- The hand's grip for winding a roof vent open and shut from inside the cabin.
- It sits in a cup in the ceiling trim and must not stand below the trim's face, where heads would hit it.
- Datum: the trim's face at z 0, z up into the cup, on the cup's axis.
- Cup: radius 38.5 mm at the mouth and 37 mm at z 19.5. Its roof rises from there to z 24.5 near the middle.
- Drive shaft: end at z 5.3, 10.5 mm across, widening upward by 0.6 degrees a side. Two flats 7 mm apart reach up to z 15. A 3.5 × 13 mm screw enters its end from below, head 6.6 × 2.9 mm.
- Up to 1.5 N m by hand.
- 40,000 a year, -20 to 70 °C.

Since nothing may stand below the trim, the grip has to be sunk into the cup. A disc 70 mm across nearly fills the cup. A bar 10 mm wide and 68 mm long stands 15.7 mm down from it and ends 0.3 mm behind the trim's face. Fingers reach in on both sides of the bar, and 1.5 N m needs only about 22 N at each end.

Black PA6-GF30 is tough enough for the drive flats. The bar is cored out from the back to 2.5 mm walls, so it does not sink, and its free edges are rounded by 2 mm.

The hub is 15.5 mm across and rises to z 24.2, 0.3 mm under the cup's roof. Its bore follows the shaft with 0.1 mm of play. The screw seats at z 3.3 in a 7.2 mm recess, which is deep enough for its head.

CAD program (CadQuery, mm):

```python
"""Knob."""

from math import radians, tan
import cadquery as cq

WALL, DRAFT, PLAY = 2.5, 1, 0.3
RING_T = 2
SHANK_D, TENON_FLATS, TENON_Z, FIT = 10.5, 7, (5.3, 15), 0.1  # the drive shaft's lower end, in the knob
KNOB_D, KNOB_Z, KNOB_HUB_D, GRIP_W, KNOB_SEAT_Z = 70, (0.3, 18.5), 15.5, 10, 3.3
CUP_TOP_Z = 27


def block(xs, ys, tip, root, draft=0.6):
    """A drafted block that spans xs and ys at the height tip and grows toward root."""
    grow = abs(root - tip) * tan(radians(draft))
    plane = cq.Plane((sum(xs) / 2, sum(ys) / 2, root), (1, 0, 0), (0, 0, tip - root))
    return (
        cq.Workplane(plane)
        .rect(xs[1] - xs[0] + 2 * grow, ys[1] - ys[0] + 2 * grow)
        .extrude(abs(root - tip), taper=draft)
    )


def post(d, tip, root, draft=0.6):
    """A drafted boss or cored hole on the axis, d across at the height tip."""
    height = abs(root - tip)
    cone = cq.Solid.makeCone(
        d / 2, d / 2 + height * tan(radians(draft)), height, cq.Vector(0, 0, tip), cq.Vector(0, 0, root - tip)
    )
    return cq.Workplane(obj=cone)


def shank(play=0):
    """The drive shaft's lower end, which passes through the cup and drives the knob by two flats."""
    tip, shoulder = TENON_Z
    end = post(SHANK_D + play, tip, CUP_TOP_Z + RING_T)
    for s in (-1, 1):
        ys = sorted((s * (TENON_FLATS + play) / 2, s * SHANK_D))
        end = end.cut(block((-SHANK_D, SHANK_D), ys, shoulder - play, 0))
    return end


def grip_hollows():
    """What cores the knob's grip out from the back, on both sides of the hub."""
    xs, half = (KNOB_HUB_D / 2 + 0.5, KNOB_D / 2 - 1 - WALL), GRIP_W / 2 - WALL
    hollow = block(xs, (-half, half), KNOB_Z[0] + WALL, KNOB_Z[1], DRAFT)
    return [hollow.rotate((0, 0, 0), (0, 0, 1), a) for a in (0, 180)]


(low, back), rim = KNOB_Z, KNOB_D / 2
knob = (
    block((1 - rim, rim - 1), (-GRIP_W / 2, GRIP_W / 2), low, back - WALL, DRAFT)
    .edges("not >Z")
    .fillet(2)
    .union(post(KNOB_D, back - WALL, back))
)
for end in (low, CUP_TOP_Z - WALL - PLAY):
    knob = knob.union(post(KNOB_HUB_D, end, back - 1))
for core in (shank(FIT), *grip_hollows()):
    knob = knob.cut(core)
knob = knob.cut(post(7.2, KNOB_SEAT_Z, low))
knob = knob.cut(post(3.8, KNOB_SEAT_Z, TENON_Z[0]))

result = knob
```
